- Carries a drone's rotor motor at the end of its arm.
- Datum: where the tube's axis (x, outward) crosses the rotor shaft (z, up).
- Arm: carbon tube, 50 mm outside, ending at x = -69. A strap below it has M5 screws at x = -128 and -78, y = ±33. A 5 mm pin from above, at x = -103, keys the tube.
- Motor: 149 mm base on z = 40, four M5 screws at (±24, ±24), phase leads at (0, 61). It needs cooling air from below and sheds water downward. Its shaft end, with a circlip that sweeps 25 mm, reaches down to z = 36. The seat of its 35 mm bearing is open at z = 40, and this part closes it.
- Speed controller: 78 x 76 x 34 mm, top at z = 20, M4 screws at (±22, ±44).
- Lower cover: M4 screws at (-58, ±22) and (51, 0), z = 3.
- Lamp hood: on z = 40, M4 screws at (-110, ±19). The lamp's lead comes down at (-86, 0) and runs over the tube to the speed controller.
- Load: 560 N up the shaft, 42 N m about it.
- 4,000 a year.

Thirteen threads, several levels and 4,000 pieces a year call for a die casting in A380, drilled and tapped afterwards.

It is a 3 mm deck with everything hung under it. Three saddles rest on the tube at 25 mm pitch. From them two spars, 5.5 mm thick, run out under the motor. They are 35 mm deep by the last saddle and taper to 8 mm, as the bending does, which also makes room for the controller. At x = -41 the bending is 560 × 0.041 = 23 N m. The spars are 19.5 mm deep there, so they see about 35 MPa even without the deck.

The key pin sits in a reamed hole through the middle saddle. It stops the pod from turning or sliding on the tube if the clamp slips.

Five 15 mm holes let cooling air up into the motor, and four 6 mm ones drain it. All are cored, with draft.

CAD program (build123d, mm):

```python
"""Motor mount."""

import functools
import math
from build123d import *

DRAFT = 1
LEAD_IN = 0.5
ARM_L = 780
TUBE_D = 50
TUBE_TO = 711
POD_TOP = (40, [(-143, 30), (-137, 40), (-80, 41), (-52, 60), (0, 79), (52, 62), (78, 32), (84, 12)])
POD_WAIST = (26, [(-145, 36), (-139, 46), (-82, 47), (-54, 66), (0, 83), (54, 66), (84, 35), (92, 14)])
CLAMP_X = -103
SADDLE_PITCH = 25
KEY_PIN = (5, 16)
CLAMP_BOLTS = [(CLAMP_X + x, y) for x in (-SADDLE_PITCH, SADDLE_PITCH) for y in (-33, 33)]
CLAMP_BOSS_Z = 0.5
TUB_POSTS, TUB_POST_Z = [(-58, 22), (-58, -22), (51, 0)], 3
ESC_TOP = 20
ESC_BOLTS = [(x, y) for x in (-22, 22) for y in (-44, 44)]
SPAR_EDGE = [(-128, 10), (-78, 5), (-64, 5), (-41, ESC_TOP + 0.5), (-14, ESC_TOP + 1), (34, 32)]
HOOD_BOLTS = [(-110, 19), (-110, -19)]
HOOD_BOSS_Z = 29
LAMP_HOLE, PHASE_HOLE = (-86, 0), (0, 61)
AIR_HOLES, AIR_HOLE_D = [(0, -61), (44, -42), (56, -23), (56, 23), (44, 42)], 15
MOTOR_DRAINS, DRAIN_D = [(x, y) for x in (-38, 38) for y in (-8, 8)], 6  # one for each pocket inside the stator; the motor's base has the same holes
CARRIER_BOLTS = [(x, y) for x in (-24, 24) for y in (-24, 24)]
PITCH = {3: 0.5, 4: 0.7, 5: 0.8, 6: 1, 8: 1.25}
Z = Vector(0, 0, 1)


def facing(at, out):
    """A place whose z points along out."""
    return Location(Plane(Vector(at), z_dir=Vector(out)))


def both_flanks(half):
    """Points and their mirror images in y, in the order of an outline."""
    return [*half, *((x, -y) for x, y in half[::-1] if y)]


def inset(points, by):
    """The corners of an outline whose sides have moved inward."""
    corners = [Vector(p) for p in points]
    turn = math.copysign(1, sum(a.cross(b).Z for a, b in zip(corners, corners[1:] + corners[:1])))
    normals = [Z.cross(b - a).normalized() * turn for a, b in zip(corners[-1:] + corners, corners)]
    return [tuple(p + (m + n) * (by / (1 + m.dot(n))))[:2] for p, m, n in zip(corners, normals, normals[1:] + normals[:1])]


def outline(points, radius=0):
    with BuildSketch() as sketch:
        with BuildLine():
            Polyline(points, close=True)
        make_face()
        if radius:
            fillet(sketch.vertices(), radius)
    return sketch.face()


def prism(face, z0, z1, draft=0, plane=Plane.XY):
    """A face drawn from z0 to z1; with draft it narrows on the way."""
    with BuildPart() as body:
        extrude(face, abs(z1 - z0), taper=draft)
    solid = body.solid() if body.solid().center().Z * (z1 - z0) > 0 else body.solid().mirror(Plane.XY)
    return plane.location * Pos(0, 0, z0) * solid


def post(at, d, z0, z1, draft=DRAFT):
    """A round boss or core pin, d across at z0, narrowing toward z1."""
    plane, h = Plane((*at, z0), z_dir=(0, 0, z1 - z0)), abs(z1 - z0)
    return Solid.make_cone(d / 2, d / 2 - h * math.tan(math.radians(draft)), h, plane) if draft else Solid.make_cylinder(d / 2, h, plane)


def rib(a, b, t, z0, z1, draft=DRAFT):
    a, b = Vector(a), Vector(b)
    n = Z.cross(b - a).normalized() * (t / 2)
    return prism(outline([a - n, b - n, b + n, a + n]), z0, z1, draft)


def rod(a, b, d):
    a, b = Vector(a), Vector(b)
    return Solid.make_cylinder(d / 2, (b - a).length, Plane(a, z_dir=b - a))


def turned(profile):
    """Points (radius, z) revolved about z."""
    with BuildPart() as body:
        revolve(Plane.XZ * outline(profile), Axis.Z)
    return body.solid()


def hole(at, along, d, depth, **finish):
    return {"at": tuple(at), "along": tuple(along), "d": d, "depth": depth, **finish}


def tapped(at, along, size, depth):
    """A hole tapped to depth, and drilled two pitches deeper."""
    return hole(at, along, round(size - PITCH[size] + 0.01, 1), depth + 2 * PITCH[size], tap=size, tap_depth=depth)


def reamed(at, along, d, depth, chamfer=0):
    return hole(at, along, round(d - 0.3, 1), depth, ream=d, **({"countersink": round(d + 2 * chamfer, 1)} if chamfer else {}))


def drill(holes):
    """Cuts the holes, with their drill points, from the part being built."""
    for h in holes:
        r, depth = h.get("ream", h["d"]) / 2, h["depth"]
        mouth = [(h["tap"] / 2, 0), (h["tap"] / 2, h["tap_depth"]), (r, h["tap_depth"])] if "tap" in h else [(r, 0)]
        if "countersink" in h:
            mouth = [(h["countersink"] / 2, 0), (r, h["countersink"] / 2 - r)]
        add(facing(h["at"], h["along"]) * turned([(0, 0), *mouth, (r, depth), (0, depth + 0.6 * r)]), mode=Mode.SUBTRACT, clean=False)


def cut(*solids):
    add(list(solids), mode=Mode.SUBTRACT)


def pod_body(levels, wall=0, shifts=(0, 0, 0)):
    """The pod between levels; with wall, the room inside, whose levels move up by shifts."""
    with BuildPart() as body:
        loft([Pos(0, 0, z + dz) * outline(inset(both_flanks(half), wall), 12 - wall) for (z, half), dz in zip(levels, shifts)], ruled=True)
    return body.solid()


@functools.cache
def motor_mount_casting():
    """The pod's deck. Three saddles under it lie on the arm tube, and two tapering spars run from them under the motor."""
    top, spar_y = POD_TOP[0], CLAMP_BOLTS[1][1]
    under, (heel, _), (toe, _) = top - 3, SPAR_EDGE[0], SPAR_EDGE[-1]
    spar_side = prism(outline([*SPAR_EDGE, (toe, top), (heel, top)]), -50, 50, plane=Plane.XZ)
    with BuildPart() as mount:
        add(pod_body([POD_WAIST, POD_TOP]))
        cut(pod_body([POD_WAIST, POD_TOP], 3, (0, -3)))
        add([rib((x, -spar_y), (x, spar_y), 6.5, under + 1, 11, 1.5) for x in (CLAMP_X - SADDLE_PITCH, CLAMP_X)])
        add([*(post(at, 12, under + 1, CLAMP_BOSS_Z, 1.5) for at in CLAMP_BOLTS), post((CLAMP_X, 0), 11, under + 1, 22, 3)])
        for s in (1, -1):
            add(rib((CLAMP_X + SADDLE_PITCH, 4 * s), (CLAMP_X + SADDLE_PITCH, spar_y * s), 6.5, under + 1, 11, 1.5))
            add(rib((heel, spar_y * s), (toe, spar_y * s), 5.5, under + 1, 0, 1.5) & spar_side)
            add([rib((x, y), (x, spar_y * s), 3, under + 1, 24, 3) for x, y in TUB_POSTS if y * s > 0])
        add([post(at, 10.4, under + 1, TUB_POST_Z, 1.5) for at in TUB_POSTS])
        add([*(post(at, 10.4, under + 1, ESC_TOP, 2.3) for at in ESC_BOLTS), *(post(at, 10, under + 1, HOOD_BOSS_Z, 3) for at in HOOD_BOLTS)])
        cut(rod((-150, 0, 0), (TUBE_TO - ARM_L, 0, 0), TUBE_D), post((0, 0), 30, top, under, 5), post(LAMP_HOLE, 9, top, under, 5), post(PHASE_HOLE, 18, top, under, 5))
        cut(*(post(at, 6.5, top, 19, 2.5) for at in CLAMP_BOLTS), *(post(at, AIR_HOLE_D, top, under, 5) for at in AIR_HOLES))
        cut(*(post(at, 3.9, CLAMP_BOSS_Z, 15, 1.5) for at in CLAMP_BOLTS))
        cut(*(post(at, DRAIN_D, top, under, 5) for at in MOTOR_DRAINS))
    return mount.part


MOUNT_HOLES = [*(tapped((x, y, CLAMP_BOSS_Z), Z, 5, 20) for x, y in CLAMP_BOLTS), *(tapped((x, y, TUB_POST_Z), Z, 4, 11) for x, y in TUB_POSTS),
               *(tapped((x, y, ESC_TOP), Z, 4, 11) for x, y in ESC_BOLTS), *(tapped((x, y, HOOD_BOSS_Z), Z, 4, 12.5) for x, y in HOOD_BOLTS),
               *(hole((x, y, POD_TOP[0]), -Z, 5.2, 4) for x, y in CARRIER_BOLTS), reamed((CLAMP_X, 0, POD_TOP[0]), -Z, KEY_PIN[0] - 0.03, 18, LEAD_IN)]

with BuildPart() as mount:
    add(motor_mount_casting())
    drill(MOUNT_HOLES)

result = mount.part
```
